Please design the cushion that sets a prosthetic foot's heel firmness: the medium one of three hardnesses, changed by hand in the clinic.

It stands in a pocket from 13.3 mm ahead of the shank axis to 23.5 mm behind, 34 mm wide, with corners of 12 mm radius in front and 9 mm behind. The pocket is 1.8 mm deep, with a groove 0.6 mm deep halfway down its wall. Its floor is 17.2 mm above the ground at the axis and rises 3.5° to the rear. Above it runs a leaf spring 50 mm wide, with its underside 25.2 mm up at 12.5 mm ahead, 29.3 mm on the axis, 37.1 mm at 20 mm behind and 40.6 mm at 25 mm behind.

Walking presses it with 2.4 kN, a strength test with 7.1 kN. At toe-off the leaf lifts slightly. It must not rattle. 2,000 a year.

A block of rubber between two springs gives the cushion, and a change of compound gives the other hardnesses from the same mould. Its foot has about 1,150 mm², so 2.4 kN presses with about 2 MPa.

The top follows the leaf's underside but stands 0.8 mm into it. That squeeze keeps contact when the leaf lifts a little and stops rattle. Above the pocket the wedge grows from about 8 mm at the nose to 21 mm at the rear, so the heel meets more cushion where the leaf is further away.

The foot fills the pocket, and a 0.6 mm bead at half its depth snaps into the groove. It holds the wedge at toe-off and still lets it be pulled out by hand.

The rear waist is 32.8 mm wide, under a lip of 36.5 mm. The mould's parts open sideways, which frees both the waist and the bead. Two fine seams stand on each flank.

The part in build123d (millimetres):

```python
"""Heel wedge."""

import math
from build123d import *

CLAMP_X = 19
UPPER_T, SPACER_T, LOWER_T = 5, 1, 6
SPACER_X = CLAMP_X + UPPER_T
LOWER_X = SPACER_X + SPACER_T
BACK_X = LOWER_X + LOWER_T
TOOL_TOP_Z = 144  # the leaf springs' faces are drawn up to here
UPPER_TOP = [(CLAMP_X, TOOL_TOP_Z, 0), (CLAMP_X, 80.6, 60), (28, 52, 20), (-29.5, 30.4, 500), (-95, 15, 145), (-128, 16.7, 0)]
LOWER_UNDER = [(BACK_X, TOOL_TOP_Z, 0), (BACK_X, 82.6, 40), (44.5, 46, 31), (-25, 19.6, 450), (-94.5, 6.5, 140), (-136, 8.3, 0)]
SEAT_TOP_Z = 19
SEAT_LEAN = 3.5
SEAT_POCKET = 1.8
WEDGE_FOOT = (-13.3, 23.5, 34, 12, 9)
WEDGE_WAIST = [((-12.8, 19.6), (22.4, 23.5), 33.2), ((-12.6, 20.5), (22.2, 26.5), 32.8), ((-12.5, 21.3), (22.9, 29.3), 33.4), ((-12.5, 22), (25.2, 31.5), 36.5)]  # front, rear, rear width
WEDGE_NOSE_W, WEDGE_RISE = 33, 12
WEDGE_SQUEEZE, WEDGE_BARB, WEDGE_BARB_Z = 0.8, 0.6, 0.9  # the bead keeps it in the seat when the leaves part at toe-off
SEAM_Z, SEAM_W, SEAMS = 20, 0.6, [(19.5, 20, 0.35), (-5.5, 3, 0.2)]  # x, lean, height
WIDE = 100
BOTTOM = (Align.CENTER, Align.CENTER, Align.MIN)


def tan(degrees):
    return math.tan(math.radians(degrees))


def face_line(corners):
    """A line of straights and tangent arcs through corners (x, y, radius)."""
    points, edges = [Vector(c[:2]) for c in corners], []
    here = points[0]
    for before, corner, after, (*_, radius) in zip(points, points[1:], points[2:], corners[1:]):
        come, go = (corner - before).normalized(), (after - corner).normalized()
        reach = radius * tan(come.get_angle(go) / 2)
        if (corner - come * reach - here).length > 1e-6:
            edges.append(Edge.make_line(here, corner - come * reach))
        here = corner + go * reach
        if radius:
            edges.append(Edge.make_tangent_arc(corner - come * reach, come, here))
    if (points[-1] - here).length > 1e-6:
        edges.append(Edge.make_line(here, points[-1]))
    return Wire(edges)


def between(first, second):
    """The area between two faces of leaves, seen from the side."""
    return Face(Wire([*face_line(first).edges(), *face_line(second).edges(),
                      Edge.make_line(first[0][:2], second[0][:2]), Edge.make_line(first[-1][:2], second[-1][:2])]))


def rounded(corners):
    """A closed outline through corners (x, y, radius), facing up."""
    start = tuple((a + b) / 2 for a, b in zip(corners[0], corners[-1]))
    face = Face(face_line([start, *corners, start])).clean()
    return face if face.normal_at().Z > 0 else -face


def lifted(corners, rise):
    return [(x, z + rise, r) for x, z, r in corners]


def band(first, second):
    """The full-width solid between two faces of leaves."""
    return Solid.extrude(Plane.XZ.offset(WIDE / 2) * between(first, second), (0, WIDE, 0))


def strip(front, rear, width, front_r, rear_r=0, rear_width=None):
    """A strip with rounded corners, seen from above."""
    near, far = width / 2, (rear_width or width) / 2
    return rounded([(rear, far, rear_r), (front, near, front_r), (front, -near, front_r), (rear, -far, rear_r)])


def leaning(x, y, z, lean):
    """A place whose z axis leans toward the toes."""
    return Location((x, y, z), (0, -lean, 0))


SEAT_PLANE = Plane(leaning(0, 0, SEAT_TOP_Z, SEAT_LEAN))


def wedge_root():
    """The wedge's foot with its bead, and the seat's pocket for it."""
    front, rear, width, front_r, rear_r = WEDGE_FOOT
    with BuildPart(mode=Mode.PRIVATE) as root:
        for depth, grow in ((SEAT_POCKET, 0), (WEDGE_BARB_Z, WEDGE_BARB), (0, 0)):
            with BuildSketch(SEAT_PLANE.offset(-depth)):
                add(strip(front - grow, rear + grow, width + 2 * grow, front_r + grow, rear_r + grow))
        loft(ruled=True)
    return root.part


def wedge_section(front, rear, rear_width):
    start, way = Vector(front[0], 0, front[1]), Vector(rear[0] - front[0], 0, rear[1] - front[1])
    return Plane(start, x_dir=way, z_dir=(-way.Z, 0, way.X)) * strip(0, way.length, WEDGE_NOSE_W, *WEDGE_FOOT[3:], rear_width)


foot, waist = SEAT_PLANE * strip(*WEDGE_FOOT), [wedge_section(*row) for row in WEDGE_WAIST]
with BuildPart() as wedge:
    loft([foot, *waist])
    extrude(waist[-1], amount=WEDGE_RISE, dir=(0, 0, 1))
    for x, lean, rise in SEAMS:  # two fine seams stand on each flank
        seam = Plane(leaning(x, 0, SEAM_Z, lean) * Rot(0, 90, 0))
        flank = section(wedge.part, seam, mode=Mode.PRIVATE) & SEAT_PLANE * Box(WIDE, WIDE, WIDE, align=BOTTOM, mode=Mode.PRIVATE)
        for side in (-1, 1):
            extrude(Pos(0, side * rise) * flank, amount=SEAM_W, dir=(-1, 0, 0))
    add(wedge_root())
    add(band(lifted(LOWER_UNDER, WEDGE_SQUEEZE), UPPER_TOP), mode=Mode.SUBTRACT)

result = wedge.part
```
